- Joins a pushing link to the two side plates of a finger's middle section, in a prosthetic hand with five digits.
- The plates are plastic. Where the pin sits, each is 5.4 mm thick, with a reamed 1.98 mm seat right through.
- Their inner faces must stand 4.0 mm apart there, and the pin has to keep them so.
- The link's eye is 3.6 mm thick at most, with a 3.0 mm bore, and swings on the pin in grease.
- Load: about 200 N across the pin, in the thumb when it is held back under full pull.
- Nothing may stand out beyond the plates' outer faces, 14.8 mm apart.
- Sweat and splashes.
- 150 a year, five for each hand.

A plain pin would leave the plates free to creep inward and pinch the link. This one is stepped: the middle is 2.95 mm across and exactly 4.0 mm long, and each plate is pressed on as far as the shoulder. That leaves the thickest link 0.2 mm of play on each side and 0.05 mm in its bore.

The ends are 2.0 mm across, a press fit in the 1.98 mm seats, and the whole pin is 14.8 mm long, flush with both plates. Small chamfers lead it in. Only the ends' grip keeps the plates from working outward, and smooth ends would have just 0.02 mm of press for that, in plastic that relaxes. So the outer half of each end has a fine straight knurl, 2.2 mm long and 0.05 mm proud, whose ridges bite 0.06 mm into the seat; there the pin bends least.

Each end carries 100 N. That is 32 MPa of shear in the steel and 100 / (2 × 5.4) = 9 MPa on the plastic. Bending at the shoulder decides: with the load spread along the seat it is 100 × 2.7 = 270 N·mm, and 270 / (π × 2³ / 32) = 344 MPa. Annealed 303 yields at about 240 MPa, cold-drawn bar of this size at 400 or more, so 2 mm is enough only in cold-drawn bar, and with little to spare.

Cold-drawn stainless 303 turns easily and resists sweat. Turning also holds the shoulder length, which is the size that matters here.

The part in CadQuery (millimetres):

```python
"""Ear pin."""

import cadquery as cq

GAP = 0.2  # side play between pieces that move on each other
LEAD_IN = 0.3  # chamfer on each end of the pin
JOINT_RUN = 3
TENON_D = 2
BUSH_PLAY = 0.05
KNURL_L, KNURL_H, KNURL_RIDGES = 2.2, 0.05, 12  # long, proud; it keeps the plates from working outward
OUTER_T, INNER_T, LINK_T = 2.8, 2.4, 3.6
FORK_W = LINK_T + 2 * GAP
INNER_W = FORK_W + 2 * INNER_T
BUSH_L = INNER_W + 2 * GAP
DIGIT_W = BUSH_L + 2 * OUTER_T
between = FORK_W
over = DIGIT_W

pin = (
    cq.Workplane("XY")
    .workplane(offset=-over / 2)
    .circle(TENON_D / 2)
    .extrude(over)
    .edges("%CIRCLE")
    .chamfer(LEAD_IN)
)
pin = pin.union(
    cq.Workplane("XY").circle((JOINT_RUN - BUSH_PLAY) / 2).extrude(between / 2, both=True)
)

root, crest = TENON_D / 2 - KNURL_H, TENON_D / 2 + KNURL_H
for end in (-1, 1):  # straight knurl, from the middle of each seat outward
    ridge = (
        cq.Workplane("XY")
        .workplane(offset=end * (between + over) / 4)
        .polyline([(root, -2 * KNURL_H), (crest, 0), (root, 2 * KNURL_H)])
        .close()
        .extrude(end * KNURL_L)
    )
    for i in range(KNURL_RIDGES):
        angle = (180 + 360 * i) / KNURL_RIDGES
        pin = pin.union(ridge.rotate((0, 0, 0), (0, 0, 1), angle))

result = pin
```
